- Closes the service opening over an actuator in the top of a satellite separation system's aluminium plate.
- Datum: front left corner of the opening, x right, y back. The opening is 38 x 45 mm.
- The plate has M3 threads at (-11.7, 44.2), (52.3, 44.2), (1.6, -10.2) and (39, -10.2).
- The plate is 6.9 mm thick at its thinnest round the opening. A recess may be cut to suit, but at least 4 mm must stay for the threads.
- Nothing may stand above the plate's top.
- A moving link passes behind, its front at y = 49.5, and dips below the plate's top.
- A bolt hole with a 7.8 mm mouth at (-7.1, -16) must stay open.
- No load but launch vibration. Vacuum, -40 to +70 °C.
- 30 a year.

The cover only has to stay put and lie flush, so it is a flat piece of 6061-T6, milled from 2.5 mm sheet. That leaves at least 4.4 mm of plate for the threads.

The body is 60 mm wide and overlaps the opening by 9.7 mm on the left, 12.3 mm on the right and 8 mm in front. The back edge overlaps by only 3.5 mm, because it must end 1 mm short of the moving link.

The screws lie just outside this body, so each gets a rounded ear of 4.3 mm radius. The ear at the front left keeps over 2 mm from the bolt hole's mouth, where a full rectangle round the screws would lap over it. The holes are countersunk to 6.8 mm, which sinks the heads and leaves 0.8 mm of straight hole below them.

CAD program (CadQuery, mm):

```python
"""Cover. Its underside lies on z = 0; the origin is the middle of the body's front edge, at (20.3, -8) from the opening's front left corner.

The constants count x and y from the plate's centre, where that corner is at (80, 192).
"""

import cadquery as cq

CLEAR = {3: 3.4, 5: 5.5}  # clearance holes
SINK_D = 6.8  # countersink for ISO 10642 M3
COVER_X, COVER_W, COVER_FRONT, COVER_R = 100.3, 60, 184, 1.6
COVER_T = 2.5
COVER_EAR_R = 4.3
COVER_SCREWS = [(COVER_X + side * x, y) for x, y in ((32, 236.2), (18.7, 181.8)) for side in (-1, 1)]


def plate_plane(z=0):
    """A workplane that counts x and y from the plate's centre."""
    return cq.Workplane("XY", origin=(-COVER_X, -COVER_FRONT, z))


back = COVER_SCREWS[0][1]
body = (
    plate_plane()
    .moveTo(COVER_X, (COVER_FRONT + back) / 2)
    .rect(COVER_W, back - COVER_FRONT)
    .extrude(COVER_T)
)
back_ears = (
    plate_plane()
    .moveTo(COVER_X, back)
    .slot2D(COVER_SCREWS[1][0] - COVER_SCREWS[0][0] + 2 * COVER_EAR_R, 2 * COVER_EAR_R)
    .extrude(COVER_T)
)
front_ears = plate_plane().pushPoints(COVER_SCREWS[2:]).circle(COVER_EAR_R).extrude(COVER_T)

# the corners along the body's front edge and sides
cover = (
    body.union(back_ears)
    .union(front_ears)
    .edges("|Z")
    .filter(lambda e: abs(e.Center().y) < 0.01 or abs(abs(e.Center().x) - COVER_W / 2) < 0.01)
    .fillet(COVER_R)
)

result = (
    cover.copyWorkplane(plate_plane(COVER_T))
    .pushPoints(COVER_SCREWS)
    .cskHole(CLEAR[3], SINK_D, 90)
)
```
